- Staff pull and turn a ceiling-hung group of three screens by this rail. It must be in reach from the sides and from below.
- Datum: centre of the middle screen's mounting pattern; x sideways, z up.
- An aluminium post, 340 mm wide, carries the group. Its foot is at z -258; its front face is the screens' mounting plane.
- Arms reach to x ±803 and from z -178 to 178. Stop buttons on their ends stand out to x ±822.
- Screens cover x ±782 and z -176 to 264, from 10 mm in front of the mounting plane.
- Two stays can come from the arm ends at z 68.
- Hand pull: 200 N anywhere.
- Gloved, wet hands; disinfectant wipes.
- One for each of 150 systems a year.

One tube goes right round the group: out from the post above the arms, down both sides and across below. Its middle line lies at z 222 and -298 and x ±865. That leaves 28 mm beside the stop buttons, 30 mm over the arms and 25 mm under the post. It runs 17 mm behind the mounting plane, so it passes behind the screens.

The tube is 30 x 2 mm, a good size for a gloved hand. Pulled with 200 N at the middle of the 1,730 mm lower run, it sees at most 87 N·m, or 75 MPa.

A pull toward the user at a lower corner is worse. Held by the post alone, the tube would be bent there with up to 200 N x 695 mm = 139 N·m, or 120 MPa, and twisted as well; the far side helps little, and T4 yields at about 110 MPa. So the rail needs both stays, 25 mm aluminium rods welded to its sides at z 68. They cut the lever to 365 mm, which makes 73 N·m, or 63 MPa, in the side.

6061 in the soft T4 state bends cleanly to the 75 mm radius and welds to the aluminium post. Four equal bends need one bending tool, and the whole rail takes about 4.03 m of tube with no joint to trap dirt. Its two ends are cut square against the post's sides. It is powder-coated after welding.

The model, in CadQuery:

```python
"""Handrail. The brief's datum lies at (0, -17, 1572.5) here; the screens are on the side of negative y."""

import cadquery as cq

POST_HALF = 170
HANDRAIL_D = 30
HANDRAIL_X = 865
HANDRAIL_Z = (1275, 1795)
WALL = 2
BEND_R = 75

(low, high), x = HANDRAIL_Z, HANDRAIL_X

# Centreline of the tube, from one post end round to the other
path = (
    cq.Workplane("XZ")
    .moveTo(POST_HALF, high)
    .lineTo(x - BEND_R, high)
    .tangentArcPoint((BEND_R, -BEND_R))
    .lineTo(x, low + BEND_R)
    .tangentArcPoint((-BEND_R, -BEND_R))
    .lineTo(-x + BEND_R, low)
    .tangentArcPoint((-BEND_R, BEND_R))
    .lineTo(-x, high - BEND_R)
    .tangentArcPoint((BEND_R, BEND_R))
    .lineTo(-POST_HALF, high)
)

result = (
    cq.Workplane("YZ", origin=(POST_HALF, 0, high))
    .circle(HANDRAIL_D / 2)
    .circle(HANDRAIL_D / 2 - WALL)
    .sweep(path)
)
```
